Each propeller of an underwater vehicle turns inside a guard ring, which three identical arms hold on the thruster's housing. Distances run along the propeller's axis from the housing's datum.

- Housing: aluminium, round, 50 across up to 40.
- Guard: aluminium ring, 170 inside diameter, from 66 to 94.
- The propeller is 160 across. Its blades reach back to 74 near the hub and 84 at the tips, and may bend 2 further back.
- Water flows past the arms to the propeller, so they should block little.
- One arm alone must bear 100 N along the axis at the guard, as from a hand.
- Welded at both ends. Salt water.
- 252 a year.

The housing is round only up to 40 and the guard begins at 66, so the arm slants: from 27 on the housing to 73 inside the guard, a rise of 37.5°. It passes the blade tips by about 9 along the axis, enough when they bend.

Plain 6061 rod does this. With 252 a year, each needs only two saw cuts, both at the same angle, so that the ends lie parallel to the propeller's axis against housing and ring. The weld fills the half millimetre that the housing's curve leaves at the edges.

The load sets the diameter. 100 N at a lever of 60 gives 6 N m at the housing. In a 10 mm rod that is 61 MPa, against the 110 that the alloy keeps beside a weld. An 8 mm rod would see 119. A round section also has no edges to catch weed or line.

The model, in CadQuery:

```python
"""Spoke: one arm, drawn along X from the middle of its housing end, which sits at 27 on the housing. Fitted, it rises toward the guard by SPOKE_RISE."""

from math import atan2, degrees, hypot, radians, tan
import cadquery as cq

POD_D = 50
SHROUD_D = 176
SHROUD_T = 3
SPOKE_D, SPOKE_ENDS = 10, ((POD_D / 2, 27), (SHROUD_D / 2 - SHROUD_T - 0.15, 73))
SPOKE_L = hypot(SPOKE_ENDS[1][0] - SPOKE_ENDS[0][0], SPOKE_ENDS[1][1] - SPOKE_ENDS[0][1])
SPOKE_RISE = degrees(atan2(SPOKE_ENDS[1][1] - SPOKE_ENDS[0][1], SPOKE_ENDS[1][0] - SPOKE_ENDS[0][0]))

mitre = SPOKE_D * tan(radians(SPOKE_RISE))
envelope = (
    cq.Workplane("XZ")
    .polyline([
        (-mitre, -SPOKE_D),
        (SPOKE_L - mitre, -SPOKE_D),
        (SPOKE_L + mitre, SPOKE_D),
        (mitre, SPOKE_D),
    ])
    .close()
    .extrude(SPOKE_D, both=True)
)

result = (
    cq.Workplane("YZ")
    .workplane(offset=-SPOKE_D)
    .circle(SPOKE_D / 2)
    .extrude(SPOKE_L + 2 * SPOKE_D)
    .intersect(envelope)
)
```
